Each tip of a toy's cross axle needs a piece on which the cage's hub spins and which stops the hub coming off either way. It takes two per toy, 200,000 a year.

Zero is the toy's middle, measured outward. The axle is a hard steel tube, 2.1 mm across and knurled over its last 5 mm, that ends at 39.4; nothing else is near it from 30 outward. The nylon hub has a 2.8 mm hole running from its inner face at 40.8 to the floor of a recess at 43.75. The recess is 3.9 across and opens on the hub's outer face at 45.0, which must meet the floor first. The hub is pushed on from outside, once.

It turns at 200 rpm for each m/s of rolling, dry. A fall loads it with 21 N sideways, or up to 26.5 N along the axle.

Dry running against nylon points to acetal, which slides well on it and is springy enough for a snap. It is moulded, with a core pin for the axle's seat.

The seat is 2.08 mm in bore and 7.2 mm deep, pressed on until the tube bottoms. That sets the position without a gauge. A 4.2 mm collar stops the hub on the inside.

The stem is 2.65 mm across, for 0.15 mm of play. From collar to barbs is 3.45 mm for 2.95 mm of hub, so it floats 0.5 mm. A slot splits the stem into two 0.75 mm legs. Each closes by 0.25 mm to let the 3.3 mm head through, a strain of 3 × 0.44 × 0.25/2.8² = 4.2% in its rounded back, which lies 0.44 mm from the middle of the D-shaped section.

The head ends at 44.7, below the hub's face. No finger can pinch it there, so the barbs are raked 15° to let go under a hard pull; above a friction of about 0.27 the rake no longer helps. The split stem's strength under 21 N needs testing. So does the barbs' hold: if a fall puts all 26.5 N on them, the pull sits 0.52 mm outside each leg's middle and bends it in by 13.25 × 0.52 × 2.8²/(2 × 2800 × 0.05) = 0.19 mm, out of the 0.25 mm that holds the hub. Without friction the rake adds 13.25 × 0.27 × 2.8³/(3 × 2800 × 0.05) = 0.19 mm, and the hub comes off; at a friction of 0.2 it still adds 0.05 mm, which leaves next to nothing. So the rake must go: on square barbs friction helps to hold, at the price of a hub that is harder to take off.

CAD program (CadQuery, mm):

```python
"""Axle end. Fast on the axle. Its collar and barbs hold the hub both ways, so that the axle ties the cage's two sides together.
z = 0 is the collar's shoulder, 40.55 mm from the toy's middle, and z points outward."""

import math
import cadquery as cq

HUB_H = 3.6
HUB_HOLE = 2.8
GUARD_RISE = 0.6
SINK_DEPTH = 1.25
BARB, BARB_LAND = 0.25, 0.25
LEAD_IN, FUNNEL, SLOT_FLARE = 0.2, 0.3, 0.05
AXLE_D = 2.1
JOURNAL_PLAY, END_FLOAT = 0.15, 0.25            # each hub turns on the stem of its axle end, and floats so far each way
END_D, END_L, END_COLLAR_D, END_COLLAR_L = 3.7, 7.8, 4.2, 0.55
END_SOLID_L, END_LEG_T, END_HEAD_L, END_TAPER = 0.65, 0.75, 0.7, 0.4    # the stem's root is unsplit, but most of the hub's hole lies over the split legs
END_RAKE = 15
END_GRIP, END_TIGHT = 7.2, 0.02     # the sleeve is pressed over the knurl until the axle bottoms


def slope(degrees):
    return math.tan(math.radians(degrees))


def turned(profile):
    """A solid of revolution about z from its corners (radius, z)."""
    return cq.Workplane("XZ").polyline(profile).close().revolve(360, (0, 0), (0, 1))


def snap_hole(d, mouth, end, lead=LEAD_IN):
    """A bore with a lead-in at its mouth."""
    return turned([(0, mouth), (d / 2 + lead, mouth), (d / 2, mouth + lead), (d / 2, end), (0, end)])


def snap_pin(socket_d, socket_l, collar_d, collar_l, bore, hole_d, stem_d, stem_l, solid_l, leg_t, head_l, taper, rake=0):
    """A socket round its bore, a collar whose shoulder lies at z = 0, and a stem that ends in two barbed legs.
    Each barb is a cone of the hole's size, set off sideways, so that both pass the hole when the legs are pinched."""
    mouth, stem, hole = -collar_l - socket_l, stem_d / 2, hole_d / 2
    slot, tip, heel = stem - leg_t, stem_l + head_l, stem_l + BARB * slope(rake)
    pin = (
        turned([(0, mouth), (socket_d / 2, mouth), (socket_d / 2, -collar_l), (collar_d / 2, -collar_l), (collar_d / 2, 0), (stem, 0), (stem, heel), (0, heel)])
        .edges("%CIRCLE")
        .filter(lambda edge: edge.Center().z < -collar_l / 2 and edge.radius() > socket_d / 2 + 0.1 or edge.Center().z < mouth + 0.1)
        .fillet(LEAD_IN)
    )
    barb = turned([(0, stem_l), (hole - BARB, stem_l), (hole, heel), (hole, stem_l + BARB_LAND), (hole - taper, tip), (0, tip)])
    split = (
        cq.Workplane("XZ")
        .polyline([(-slot, solid_l), (slot, solid_l), (slot + SLOT_FLARE, tip), (-slot - SLOT_FLARE, tip)])
        .close()
        .extrude(collar_d, both=True)
    )
    return (
        pin.union(barb.translate((BARB, 0, 0)))
        .union(barb.translate((-BARB, 0, 0)))
        .cut(split)
        .cut(bore)
    )


def axle_bore():
    return snap_hole(AXLE_D - END_TIGHT, -END_COLLAR_L - END_L, END_GRIP - END_COLLAR_L - END_L, FUNNEL)


journal_l = HUB_H + GUARD_RISE - SINK_DEPTH + 2 * END_FLOAT

result = snap_pin(END_D, END_L, END_COLLAR_D, END_COLLAR_L, axle_bore(), HUB_HOLE, HUB_HOLE - JOURNAL_PLAY, journal_l, END_SOLID_L, END_LEG_T, END_HEAD_L, END_TAPER, END_RAKE)
```
